- Holds the moving end of a cable chain on a carriage that shuttles inside a gait trainer.
- It stands out level from the carriage's flat inner face, which is the datum. The carriage is a 12 mm plate and can be drilled.
- The chain's end bracket and lead clamp, 70 x 16 mm, sit on its top, centred 211 mm out. Two M4 screws, 58 mm apart along the bar, come from above.
- Other leads hang in the machine's middle, from 255 mm out.
- Chain and leads put about 1.5 kg on it. In the worst case a rubber buffer alone stops the carriage from 1.4 m/s within 18 mm, across the bar.
- Two per machine, 60 a year.

Stopping decides the section, not weight. From 1.4 m/s in 18 mm the mean deceleration is 54 m/s². The buffer's force climbs from nothing, so the peak is about twice that, 109 m/s²: 1.5 kg pushes sideways with 163 N and bends the root with 34 N m. Flat bar of 25 x 15 mm in 6061, laid with its 25 mm in the direction of travel, sees 22 MPa. Under the weight alone the clamp sinks about 0.1 mm.

The bar is sawn to 246 mm, which covers the outer clamp screw at 240 mm and stays clear of the leads in the middle. Two M4 threads go right through at 182 and 240 mm.

At the carriage end, two M5 threads, 13 mm apart and 11 mm deep, go straight into the sawn face, so no bracket is needed. Side by side in the direction of travel, they resist the stopping moment. The bar is symmetrical top to bottom and fits either carriage. It is anodised.

CAD program (build123d, mm):

```python
"""Cable bar."""

from build123d import *

X = Vector(1, 0, 0)
Z = Vector(0, 0, 1)
PITCH = {3: 0.5, 4: 0.7, 5: 0.8, 6: 1, 8: 1.25, 10: 1.5, 12: 1.75}  # ISO 261 coarse threads
POST_TUBE = (30, 40, 2)  # posts and their bearers
POST_X = 259
BLOCK_TOP = 40
RAIL_SEAT = 2
WALL_X = POST_X - POST_TUBE[0] / 2  # the face with the rails' seats
CARRIAGE_X = WALL_X - RAIL_SEAT + BLOCK_TOP
CLAMP_X = 71
CLAMP_SCREWS = 58
CABLE_BAR, CABLE_BAR_SCREWS = (246, 25, 15), 13
LOW = (Align.CENTER, Align.CENTER, Align.MIN)


def facing(at, way, x=None):
    """The place at a point, with its z along way."""
    return Location(Plane(origin=at, z_dir=way, x_dir=x))


def block(xs, ys, zs, mode=Mode.ADD):
    with Locations(tuple(sum(pair) / 2 for pair in (xs, ys, zs))):
        Box(*(abs(b - a) for a, b in (xs, ys, zs)), mode=mode)


def drill(d, points, way, depth):
    with Locations(*[facing(p, way) for p in points]):
        Cylinder(d / 2, depth, align=LOW, mode=Mode.SUBTRACT)


def tap(d, points, way, depth):
    """Blind threads, with the core hole two pitches deeper."""
    drill(d, points, way, depth)
    drill(round(d - PITCH[d], 1), points, way, depth + 2 * PITCH[d])


length, w, t = CABLE_BAR
with BuildPart() as bar:
    block((-length, 0), (-w / 2, w / 2), (-t / 2, t / 2))
    tap(5, [(0, s * CABLE_BAR_SCREWS / 2, 0) for s in (-1, 1)], -X, 11)
    drill(4, [(CLAMP_X + s * CLAMP_SCREWS / 2 - CARRIAGE_X, 0, t / 2) for s in (-1, 1)], -Z, t)

result = bar.part
```
